Stub shafts on both sides of a launching head let it tilt through 45° in spherical plain bearings. Datum: the seat on the head, outward positive.
- Seat: a plate 5 mm thick with a 10 mm hole on the axis and three countersunk M4 × 10 screws from inside on a 28 mm circle. On one side the seat is a pocket 38.5 mm across.
- Bearing: 10 mm bore, inner ring 9 mm wide, starting 14 mm out. The ring's face is 13.2 mm across.
- The bearing's holder has a 16.5 mm throat and starts 11 mm out.
- The shaft must hold the ring in both directions and let go of it for repairs.
- Load: 185 N radially at each shot.
- Dry and dusty; 600 a year.

This is a flange with a journal, turned from free-cutting steel, drilled, tapped and blackened. A 9.97 mm pilot, 4.5 mm long, centres it in the plate and ends just short of the far side.

The 38 mm flange fits the pocket and is 5 mm thick, which gives the M4 screws 5 mm of thread. From it a 13 mm neck runs out to 14 mm. That diameter matches the inner ring's face and passes the holder's throat with 1.75 mm all round.

The 10 mm journal carries the ring between the neck's shoulder and a standard circlip, in a groove 9.6 mm across. Taking off the circlip frees the bearing. The load acts 18.5 mm from the seat. Where the neck leaves the flange it bends the steel by 185 · 13.5 / 216 mm³ = 12 MPa, so the bearing's bore sets the size, not strength.

The part in build123d (millimetres):

```python
"""Tilt pivot."""

import math
from build123d import *

def sin(degrees):
    return math.sin(math.radians(degrees))


def cos(degrees):
    return math.cos(math.radians(degrees))


def polar(radius, degrees, x=0, y=0):
    return x + radius * cos(degrees), y + radius * sin(degrees)


PLATE = 5
PILOT_D, HUB_FLANGE_D, HUB_PCD = 10, 38, 28  # the plate's hole, the flange and the circle of its screws
BEARING_BORE = 10
BEARING_W = 9
BEARING_Y = 57
HEAD_Y = 38


def chamfered(corners):
    """A lathe section (diameter, z) or (diameter, z, chamfer), with its chamfers worked out."""
    points = []
    for k, (d, z, *size) in enumerate(corners):
        if not size:
            points.append((d, z))
            continue
        for to_d, to_z, *_ in (corners[k - 1], corners[(k + 1) % len(corners)]):
            share = size[0] / math.hypot((to_d - d) / 2, to_z - z)
            points.append((d + (to_d - d) * share, z + (to_z - z) * share))
    return points


def turn(corners, mode=Mode.ADD):
    """Revolves a lathe section about z."""
    with BuildSketch(Plane.XZ) as section:
        Polygon(*[(d / 2, z) for d, z in chamfered(corners)], align=None)
    revolve(section.sketch, axis=Axis.Z, mode=mode)


def holes(places, d, depth=60, mode=Mode.SUBTRACT):
    """Round holes, each as far above its place as below."""
    with Locations(*places):
        Cylinder(d / 2, depth, mode=mode)


HUB_HOLES = [polar(HUB_PCD / 2, 60 + 120 * k) for k in range(3)]
PIVOT_SHOULDER = BEARING_Y - HEAD_Y - PLATE
PIVOT_GROOVE = (9.6, 1.1, PIVOT_SHOULDER + BEARING_W + 1.1)  # for a DIN 471 ring
PIVOT_SECTION = [
    (0, PIVOT_GROOVE[2] + 2), (BEARING_BORE, PIVOT_GROOVE[2] + 2, 0.5), (BEARING_BORE, PIVOT_SHOULDER), (13, PIVOT_SHOULDER, 0.3), (13, PLATE), (HUB_FLANGE_D, PLATE, 0.5),
    (HUB_FLANGE_D, 0, 0.5), (PILOT_D - 0.03, 0), (PILOT_D - 0.03, 0.5 - PLATE, 0.5), (0, 0.5 - PLATE),
]


def groove(d, width, top, wall_d):
    with BuildSketch(Plane.XY.offset(top)) as ring:
        Circle(max(d, wall_d) / 2)
        Circle(min(d, wall_d) / 2, mode=Mode.SUBTRACT)
    extrude(ring.sketch, amount=-width, mode=Mode.SUBTRACT)


with BuildPart() as pivot:
    turn(PIVOT_SECTION)
    groove(*PIVOT_GROOVE, BEARING_BORE + 1)
    holes(HUB_HOLES, 4)

result = pivot.part
```
